- Top of a handlebar clamp. A hand knob pulls it down; a spring lifts it when the knob is loosened.
- Datum: the knob's M8 bolt axis, with heights from the tube's axis below. x points away from the bar.
- Knob washer: 16 mm across, seated at height 63.
- Cradle below: a flat rim at 45, about 4 mm wide and 38 mm across, drawn out under the bar.
- Bar: 20 mm across, running crosswise at x -29, height 46.
- On the bar: a rack 26 mm long with teeth every 10 degrees, 11.6 to 13.1 mm from the bar's axis.
- Spring: 13 mm across, its top at 56.
- Load: about 2.5 kN from the bolt. The bar must hold 16 N m of tilt.
- Outdoors, wet. 60,000 a year.

The bolt stands between the bar and the free end of the cradle, so the lid works as a lever. A heel at x 17 rests on the cradle, and the bar lies 46 mm from it. The bar therefore gets 17 / 46 of the bolt's force, about 920 N.

Friction from that holds only about 3 N m, so the lid also has teeth that mesh with the rack, with 0.25 mm of room. They carry the tilt. Two jaws, 7 mm wide, press on the bar either side of the rack. They end at height 48, 3 mm above the cradle, so they always reach the bar first.

It is die cast in A380 and only tumbled afterwards, with 1.5 degrees of draft on the skirt. The roof is 4 mm thick. The skirt, about 3 mm thick, comes down to height 30 and covers the joint. A boss under the roof seats the spring.

CAD program (OpenSCAD, mm):

```openscad
// Clamp lid.

$fn = 96;
eps = 0.01;

CLEAR_8 = 9;
CRADLE_TOP = 45;
LID_TOP = 63;
LID_RIM = 30;
LIFT_SPRING = [1.2, 13, 36, 56];
BAR_D = 20;
BAR_X = -29;
BAR_Z = 46;
RACK_ROOT = 11.6;
RACK_TIP = 13.1;
RACK_PITCH = 10;
RACK_HALF = 13;
BAR_SQUEEZE = 0.03;  // how far the tightened lid presses into the bar

ceiling = LID_TOP - 4;
draft = 1.5;
top_fillet = 3;

function polar(r, angle) = [r * cos(angle), r * sin(angle)];

// Wall profiles are lists of [inset, z], from the bottom up.
function drafted_wall(z0, z1) =
    [for (z = [z0, z1]) [(z - LID_RIM) * tan(draft), z]];

function filleted_wall(r, steps = 16) =
    let (
        z = LID_TOP - r,
        inset = (z - LID_RIM) * tan(draft) + r / cos(draft)
    )
    [
        [0, LID_RIM],
        for (i = [0:steps])
            let (p = polar(r, draft + (90 - draft) * i / steps))
            [inset - p[0], z + p[1]]
    ];

module corner(r, wall) {
    rotate_extrude()
        polygon([
            [0, wall[0][1]],
            for (p = wall) [r - p[0], p[1]],
            [0, wall[len(wall) - 1][1]]
        ]);
}

// Plan of the cradle and its lid: round in front, drawn out under the handlebar.
module teardrop(radius, wall) {
    back = BAR_X + 5 - radius;
    front_r = radius - 0.5;
    back_r = radius - 13;
    hull()
        for (side = [-1, 1]) {
            translate([radius - front_r, side * (radius - front_r), 0])
                corner(front_r, wall);
            translate([back + back_r, side * (radius - back_r), 0])
                corner(back_r, wall);
        }
}

// Block hanging from the ceiling, narrowing downwards.
module hanging_block(x, y, depth, taper = 0) {
    root = [x, y] + 2 * eps * tan(taper) * [1, 1];
    tip = [x, y] - 2 * depth * tan(taper) * [1, 1];
    translate([0, 0, ceiling + eps])
        mirror([0, 0, 1])
            linear_extrude(height = depth + eps, scale = [tip[0] / root[0], tip[1] / root[1]])
                square(root, center = true);
}

module bar_notch() {
    translate([BAR_X, 0, BAR_Z - BAR_SQUEEZE])
        rotate([90, 0, 0])
            linear_extrude(height = 60, center = true)
                polygon([
                    for (angle = [3:3:177]) polar(BAR_D / 2, angle),
                    [-11, -19],
                    [11, -19]
                ]);
}

// Teeth across the top of the handlebar; grown gives their room in the lid.
module rack(grown, half) {
    teeth = [
        for (angle = [50:RACK_PITCH / 2:130])
            polar((angle % RACK_PITCH != 0 ? RACK_TIP : RACK_ROOT) + grown, angle)
    ];
    translate([BAR_X, 0, BAR_Z])
        rotate([90, 0, 0])
            linear_extrude(height = 2 * half, center = true)
                polygon(concat([[7.8, 0]], teeth, [[-7.8, 0]]));
}

module shell() {
    difference() {
        teardrop(23, filleted_wall(top_fillet));
        teardrop(19.8, drafted_wall(LID_RIM - eps, ceiling));
    }
}

module jaws() {
    intersection() {
        for (y = [-17.5, 17.5])
            translate([BAR_X, y, 0])
                hanging_block(32, 7, ceiling - (BAR_Z + 2), 2);
        teardrop(21, [[0, LID_RIM], [0, LID_TOP]]);
    }
}

module spring_seat() {
    depth = ceiling - LIFT_SPRING[3];
    translate([0, 0, LIFT_SPRING[3]])
        cylinder(
            h = depth + eps,
            r1 = 17 / 2 - depth * tan(3),
            r2 = 17 / 2 + eps * tan(3)
        );
}

module bolt_hole() {
    r = (CLEAR_8 + 0.4) / 2;
    depth = LID_TOP - LIFT_SPRING[3];
    translate([0, 0, LIFT_SPRING[3] - eps])
        cylinder(
            h = depth + 2 * eps,
            r1 = r + eps * tan(2),
            r2 = r - (depth + eps) * tan(2)
        );
}

difference() {
    union() {
        shell();

        // the lid rocks on this heel as the knob draws it down
        translate([17, 0, 0])
            hanging_block(6, 14, LID_TOP - (CRADLE_TOP + 4), 2);

        // jaws that squeeze the bar and stay clear of the cradle
        jaws();

        // teeth that lock the bar's tilt
        translate([BAR_X, 0, 0])
            hanging_block(6.8, 30, 2);

        spring_seat();
    }
    rack(0.25, RACK_HALF + 0.3);
    bolt_hole();
    bar_notch();
}
```
